Two gripper jaws, 16 mm thick, need a carrier on the flat front face of an underwater tube. From that face's centre, the jaws turn on 10 mm shoulder screws, 35 mm long, at ±12 mm across and 52 mm ahead. A 12 mm rod comes through the middle and moves a 16 mm thick crosshead, which must stop 8 mm from the face when the jaws are wide open. Links 13 mm wide run from the crosshead, ±15 mm across, to the jaws, 9 to 14 mm above and below the jaws' middle plane. The face has M4 threads at (±16, ±4.2). The rod pushes with 1,700 N, and the tips, 182 mm ahead, may be shoved sideways with 250 N. A zinc button, 24 mm across, hangs on an M4 screw underneath. Sea water; ten a year.

A pivot held at one end would bend, so the carrier is a clevis with a cheek on each side of the jaws. It is milled from one block of 6061-T6 and anodised. The slot is 16.2 mm and the whole 34.8 mm high, 0.2 mm less than the pivots' shoulders, so their nuts can't pinch the jaws.

The links run beside the cheeks, which therefore narrow to 16 mm and clear them by 0.5 mm at the crosshead. They widen to 42 mm round the pivots. The sideways shove bends the two 9.3 mm thick necks with 250 × 174 / 794 = 55 MPa, and 6.5 mm radii ease their roots.

The 8 mm base is the crosshead's stop. The four M4 heads are sunk 4.5 mm into it, out of the crosshead's way. Each screw carries 425 N of the rod's push, and a sideways shove adds about 600 N to two of them. The zinc's thread lies in the lower cheek. It is tapped after anodising, so that the screw joins the zinc to bare metal; the film would insulate it.

The part in FreeCAD (millimetres):

```python
"""Jaw carrier. A clevis: the pivots stand in both cheeks, and the crosshead slides between them. z runs ahead from the centre of the tube's face, and y is up."""

import math

import FreeCAD as App
import Part
from FreeCAD import Vector

GRIP_ANODE_Z = 35
ROD_D = 12
CARRIER_W, CARRIER_T, CARRIER_L, CARRIER_SCREWS = 42, 8, 64, [(x, y) for x in (-16, 16) for y in (-4.2, 4.2)]
CHEEK_W, CHEEK_FLARE = 16, (38, 48)  # a cheek is narrow between the links, and widens round the pivots
JAW_T = 16
JAW_PIVOT = (12, 52)
JAW_PLAY = 0.1
PIVOT_D = 10
PIVOT_L = 35
CARRIER_H = PIVOT_L - 2 * JAW_PLAY
CLEAR = {3: 3.4, 4: 4.5, 5: 5.5, 6: 6.6, 8: 9}  # ISO 273
SIDES = (-1, 1)
Y = Vector(0, 1, 0)


def outline(points, y):
    """A polygon through (x, z) at y; a third number rounds that corner."""
    corners = []
    for i, (u, v, *r) in enumerate(points):
        p = Vector(u, y, v)
        if not r:
            corners.append([p])
            continue
        before, after = points[i - 1], points[(i + 1) % len(points)]
        a = (Vector(before[0], y, before[1]) - p).normalize()
        b = (Vector(after[0], y, after[1]) - p).normalize()
        angle = a.getAngle(b) / 2
        tangent = r[0] / math.tan(angle)
        middle = (a + b).normalize() * (r[0] / math.sin(angle) - r[0])
        corners.append([p + a * tangent, p + middle, p + b * tangent])
    edges = []
    for i, corner in enumerate(corners):
        edges.append(Part.LineSegment(corners[i - 1][-1], corner[0]).toShape())
        if len(corner) == 3:
            edges.append(Part.Arc(*corner).toShape())
    return Part.Face(Part.Wire(edges))


GRIP_ANODE = Vector(0, -CARRIER_H / 2, GRIP_ANODE_Z)

half = [(CARRIER_W / 2, 0), (CARRIER_W / 2, CARRIER_T), (CHEEK_W / 2, CARRIER_T, 6.5), (CHEEK_W / 2, CHEEK_FLARE[0], 6.5), (CARRIER_W / 2, CHEEK_FLARE[1], 9), (CARRIER_W / 2, CARRIER_L, 9)]
carrier = outline(half + [(-x, *rest) for x, *rest in half[::-1]], -CARRIER_H / 2).extrude(Y * CARRIER_H)

slot = JAW_T + 2 * JAW_PLAY
carrier = carrier.cut(Part.makeBox(CARRIER_W, slot, CARRIER_L, Vector(-CARRIER_W / 2, -slot / 2, CARRIER_T)))

holes = [Part.makeCylinder(ROD_D / 2 + 0.25, CARRIER_T)]
for x, y in CARRIER_SCREWS:
    holes.append(Part.makeCylinder(CLEAR[4] / 2, CARRIER_T, Vector(x, y, 0)))
    holes.append(Part.makeCylinder(7.5 / 2, 4.5, Vector(x, y, CARRIER_T - 4.5)))
for side in SIDES:
    holes.append(Part.makeCylinder(PIVOT_D / 2, CARRIER_H, Vector(side * JAW_PIVOT[0], -CARRIER_H / 2, JAW_PIVOT[1]), Y))
holes.append(Part.makeCylinder(4 / 2, CARRIER_H / 2, GRIP_ANODE, Y))
for hole in holes:
    carrier = carrier.cut(hole)

result = carrier.removeSplitter()
Part.show(result)
```
